Sizes are from the centre of the lower face.
- Job: carries a hollow reducer above a pedestal plate and encloses the gears between them in grease.
- Plate below: 16 M12 threads on 410 mm, the first at 11.25°; two 10 mm dowels on the same circle at 0° and 180°, standing 15 mm proud. It has its own O-ring groove.
- Reducer above: plain flange of 434 mm with the same 16 screws, and a 379.8 mm pilot that reaches 28 mm down. It must sit 59 mm above the plate, which holds its input bearing.
- Inside: a 62 mm pinion, 155 mm off centre.
- Grease must be fed in and drained near the bottom.
- Loads: 45 kN sideways at the end stop; 5.4 kN m of torque.
- The lathe swings 300 mm. 60 a year.

At 434 mm this ring is too big for the lathe, so it is sawn from thick S235 tube, then faced, bored and drilled on the mill.

The 380 mm bore guides the reducer's pilot with 0.2 mm of play, and clears the pinion, which reaches 186 mm from the axis, by 4 mm. The outside follows the flange. That leaves a 27 mm wall for the 13.5 mm screw holes. With 55 kN in each screw, friction holds 16 x 55 x 0.15 = 132 kN, above the 45 kN from the stop plus 5.4 / 0.205 = 26 kN from the torque.

One dowel has a reamed hole. The other has a radial slot, 0.04 mm wider than the pin, so it only fixes the angle and two close fits don't fight. The upper face has a groove for a 3 mm O-ring, since the reducer's is plain. Two M10 x 1 ports enter 16 mm above the lower face, each midway between two screws.

The part in CadQuery (millimetres):

```python
"""Gear ring."""

import math
import cadquery as cq


def circle_of(count, d, start=0):
    """Spots evenly spaced on a bolt circle."""
    return [polar(d / 2, start + 360 * k / count) for k in range(count)]


def polar(r, angle):
    return r * math.cos(math.radians(angle)), r * math.sin(math.radians(angle))


CLEAR = {4: 4.5, 5: 5.5, 6: 6.6, 8: 9, 10: 11, 12: 13.5, 16: 17.5}  # clearance holes, ISO 273
SLIP = 0.04
DOWEL_FLOAT = 1  # a dowel that only clocks its piece stands in a slot, and is so much free each way along it
RING_GROOVE = 385, 393, 2.3  # for a 3 mm O-ring, under and over the gear ring
RING_D, RING_BORE, RING_HEIGHT = 434, 380, 59
RING_BOLTS, RING_DOWELS, RING_DOWEL_DEPTH = circle_of(16, 410, 11.25), circle_of(2, 410), 17  # one dowel locates the ring, the other clocks it in a slot
RING_PORTS, RING_PORT_Z = (67.5, 112.5), 16  # grease inlet, and drain


def holes(spots, d, depth):
    return cq.Workplane("XY").pushPoints(spots).circle(d / 2).extrude(depth)


def dowel_slot(spot, d, depth):
    """It points at what locates the piece: its flanks clock the piece, and its length takes up the scatter of the dowel's distance."""
    width = d + SLIP
    bearing = math.degrees(math.atan2(spot[1], spot[0]))
    return cq.Workplane("XY").pushPoints([spot]).slot2D(2 * DOWEL_FLOAT + width, width, bearing).extrude(depth)


def radial(angle, z):
    """A plane on the z axis that faces outward at that angle."""
    return cq.Plane(origin=(0, 0, z), xDir=(0, 0, 1), normal=(*polar(1, angle), 0))


def ring_groove(face):
    inner, outer, depth = RING_GROOVE
    return cq.Workplane("XY", origin=(0, 0, face - depth)).circle(outer / 2).circle(inner / 2).extrude(depth)


ring = (
    cq.Workplane("XY")
    .circle(RING_D / 2)
    .circle(RING_BORE / 2)
    .extrude(RING_HEIGHT)
    .faces(">Z")
    .edges(cq.selectors.RadiusNthSelector(0))
    .chamfer(0.5)
    .cut(ring_groove(RING_HEIGHT))
    .cut(holes(RING_BOLTS, CLEAR[12], RING_HEIGHT))
    .cut(holes(RING_DOWELS[:1], 10, RING_DOWEL_DEPTH))
    .cut(dowel_slot(RING_DOWELS[1], 10, RING_DOWEL_DEPTH))
)
for angle in RING_PORTS:  # M10 x 1
    start = RING_BORE / 2 - 1
    port = cq.Workplane(radial(angle, RING_PORT_Z)).workplane(offset=start).circle(10 / 2).extrude(RING_D / 2 - start)
    ring = ring.cut(port)

result = ring
```
